A three-stage planetary gearbox for a toy motor needs its fixed outer gearing.
- Each stage has a 9-tooth sun and three 12-tooth planets, module 0.3, 25 degree pressure angle, on a 3.15 mm orbit. Planets are 1.8 mm wide and the stages follow each other every 2.8 mm.
- Carrier discs of 8.4 mm turn between the stages. The whole stack enters from the output end.
- At the other end sits the motor, whose round boss, 4.0 mm across and 0.7 mm long, must be held on the gears' axis.
- The case around it is 13.4 mm wide and 12.0 mm high inside, with 8.4 mm of length for all three stages, up to the motor.
- At stall it takes 45 mN m of reaction into the case.
- Greased for life; 40,000 a year.

A 9-tooth sun with 12-tooth planets calls for 9 + 2 x 12 = 33 teeth. All three stages are alike, so one set of teeth 7.6 mm long serves them all, and one toothed core forms it. That keeps the stages in line better than three separate rings. The tips leave 9.4 mm free, so the 8.4 mm discs pass.

The outside is a block, 13.0 x 11.9 mm with 3 mm corners. Its flats bear on the case and take the 45 mN m. Over the tooth roots the wall is still about 0.6 mm at the thinnest.

A 0.8 mm floor closes the motor's end. Its 3.98 mm hole is pressed on the 4.0 mm boss, which centres motor and gears on each other directly.

The mouth has a 0.3 mm lead-in, because the ring is lowered over nine planets at once. Acetal runs well against small plastic gears and injection moulds to this tooth size.

CAD program (FreeCAD, mm):

```python
"""Ring gear. Open at z = 0, where its teeth have a lead-in; the motor's boss is pressed into its floor."""

import math
import FreeCAD as App
import Part
from FreeCAD import Vector

PLAY = 0.1  # the lead-in's cone runs half of this past the tooth roots and tips
LEAD_IN = 0.3
DRAFT = 0.6  # degrees, on the outside of the block, which narrows toward the motor
MODULE, PRESSURE_ANGLE, BACKLASH = 0.3, 25, 0.03
RING_TEETH = 33
STAGES = 3
PLANET_FACE = 1.8
END_PLAY = 0.1
DISC_T = 0.8
STAGE_L = PLANET_FACE + 2 * END_PLAY + DISC_T
SMALL_LEAD_IN = 0.15
RING_DEPTH = STAGES * STAGE_L - DISC_T
RING_SIZE, RING_CORNER = (13.0, 11.9), 3.0
CAN_BOSS_D = 4.0
CAN_BOSS_GRIP = 0.02
SIDES = (-1, 1)


def rounded_rectangle(length, width, corner, z):
    """The outline of a rectangle with round corners, centred on the z axis."""
    x, y = length / 2 - corner, width / 2 - corner
    centres = [Vector(x, y, z), Vector(-x, y, z), Vector(-x, -y, z), Vector(x, -y, z)]
    arcs = [Part.makeCircle(corner, c, Vector(0, 0, 1), 90 * k, 90 * k + 90) for k, c in enumerate(centres)]
    edges = []
    for k, arc in enumerate(arcs):
        following = arcs[(k + 1) % 4]
        edges += [arc, Part.makeLine(arc.Vertexes[-1].Point, following.Vertexes[0].Point)]
    return Part.Wire(edges)


def involute(module, teeth, tip_r, root_r, thinning, angle=20):
    """The outline of a spur gear with a tooth on +x."""
    pitch_r = module * teeth / 2
    base_r = pitch_r * math.cos(math.radians(angle))
    inv = lambda r: math.tan(a := math.acos(min(base_r / r, 1))) - a
    half = lambda r: math.degrees((math.pi * module / 2 - thinning) / (2 * pitch_r) + inv(pitch_r) - inv(r))
    at = lambda r, degrees: Vector(r * math.cos(math.radians(degrees)), r * math.sin(math.radians(degrees)), 0)
    foot_r = max(base_r, root_r)
    flank = (foot_r, (foot_r + tip_r) / 2, tip_r)
    edges = []
    for k in range(teeth):
        middle, step = 360 * k / teeth, 360 / teeth
        flanks = []
        for side in SIDES:
            down = [Part.Arc(*(at(r, middle + side * half(r)) for r in flank)).toShape()]
            if foot_r > root_r:
                down.append(Part.makeLine(at(root_r, middle + side * half(foot_r)), at(foot_r, middle + side * half(foot_r))))
            flanks.append(down)
        tip_arc = Part.Arc(at(tip_r, middle - half(tip_r)), at(tip_r, middle), at(tip_r, middle + half(tip_r))).toShape()
        root_arc = Part.Arc(at(root_r, middle + half(foot_r)), at(root_r, middle + step / 2), at(root_r, middle + step - half(foot_r))).toShape()
        edges += flanks[0][::-1] + [tip_arc] + flanks[1] + [root_arc]
    return Part.Wire(edges)


r, boss, top = MODULE * RING_TEETH / 2, (CAN_BOSS_D - CAN_BOSS_GRIP) / 2, RING_DEPTH + DISC_T
root, tip = r + 1.1 * MODULE, r - 0.85 * MODULE

inset = top * math.tan(math.radians(DRAFT))
part = Part.makeLoft([
    rounded_rectangle(*RING_SIZE, RING_CORNER, 0),
    rounded_rectangle(RING_SIZE[0] - 2 * inset, RING_SIZE[1] - 2 * inset, RING_CORNER - inset, top),
], True, True)

teeth = Part.Face(involute(MODULE, RING_TEETH, root, tip, -BACKLASH, PRESSURE_ANGLE))
part = part.cut(teeth.extrude(Vector(0, 0, RING_DEPTH)))
part = part.cut(Part.makeCone(root + PLAY / 2, tip - PLAY / 2, LEAD_IN))
part = part.cut(Part.makeCylinder(boss, top))
part = part.cut(Part.makeCone(boss, boss + SMALL_LEAD_IN, SMALL_LEAD_IN, Vector(0, 0, top - SMALL_LEAD_IN)))

result = part
Part.show(result)
```
